A roller that spreads knitted cotton cloth has a fixed axle, and the axle's outer end needs something to sit on. That something is yours, and it projects from a steel side wall 15 mm thick.

Take the wall's inner face and the axle's centre height as datum. The axle ends in two level flats, 14 mm apart and 14 mm wide, with a 9 mm upright hole 28 mm from the wall. It arrives at 41° to the square line from the wall, and runs 12 mm past the hole. An M8 × 30 screw goes down through it.

The wall has two 9 mm holes, level with each other, 30 mm apart and 17 mm below the axle's centre. Seen from above, the axle's hole stands midway between them. M8 × 30 screws come through from outside.

Cloth pull puts up to 200 N down on this end. 240 a year.

A plain block is enough: bright flat bar of 50 by 20 mm in S235, sawn 42 mm long, then drilled and tapped.

Its top must lie under the axle's lower flat, 7 mm below the axle's centre. The wall screws are 17 mm below, so 10 mm lies above them, and a 20 mm bar puts them at half height.

The load tips the block about its lower edge: 200 N × 28 mm = 5.6 N m. With a 10 mm lever to the two screws, each takes 280 N, about 8 MPa in an M8.

The wall screws reach 15 mm into threads 20 mm deep. The axle's screw reaches 16 mm into a thread that goes right through. A width of 50 mm leaves 10 mm outside the axis of each wall screw, and gives the slanting axle end a full seat. The length of 42 mm carries the seat 14 mm past the hole.

The part in CadQuery (millimetres):

```python
"""Spreader lug.

The wall's inner face is x = 0, and the block reaches toward -x.
z = 0 is the height of the wall screws, 17 below the axle's centre.
"""

from math import radians, tan
import cadquery as cq

COARSE = {3: 0.5, 4: 0.7, 5: 0.8, 6: 1, 8: 1.25, 10: 1.5, 12: 1.75, 16: 2, 20: 2.5}
WALL_X = 1040
LUG_SCREWS = (-15, 15)
SPREADER_LUG = (42, 50, 20)
SPREADER_END = (1012, -290)


def tapped(point, d, depth):
    """A blind hole along -x from a point, with a drill point at its end."""
    r = (d - COARSE[d]) / 2
    return (
        cq.Workplane("XY", origin=point)
        .polyline([(0, 0), (0, d / 2), (-depth, d / 2), (-depth, r), (-depth - r * tan(radians(20)), 0)])
        .close()
        .revolve(360, (0, 0, 0), (1, 0, 0))
    )


lug = cq.Workplane("XY").box(*SPREADER_LUG).translate((-SPREADER_LUG[0] / 2, 0, 0))

for y in LUG_SCREWS:
    lug = lug.cut(tapped((0, y, 0), 8, 20))

result = (
    lug.faces(">Z")
    .workplane(origin=(SPREADER_END[0] - WALL_X, 0, SPREADER_LUG[2] / 2))
    .hole(8)
)
```
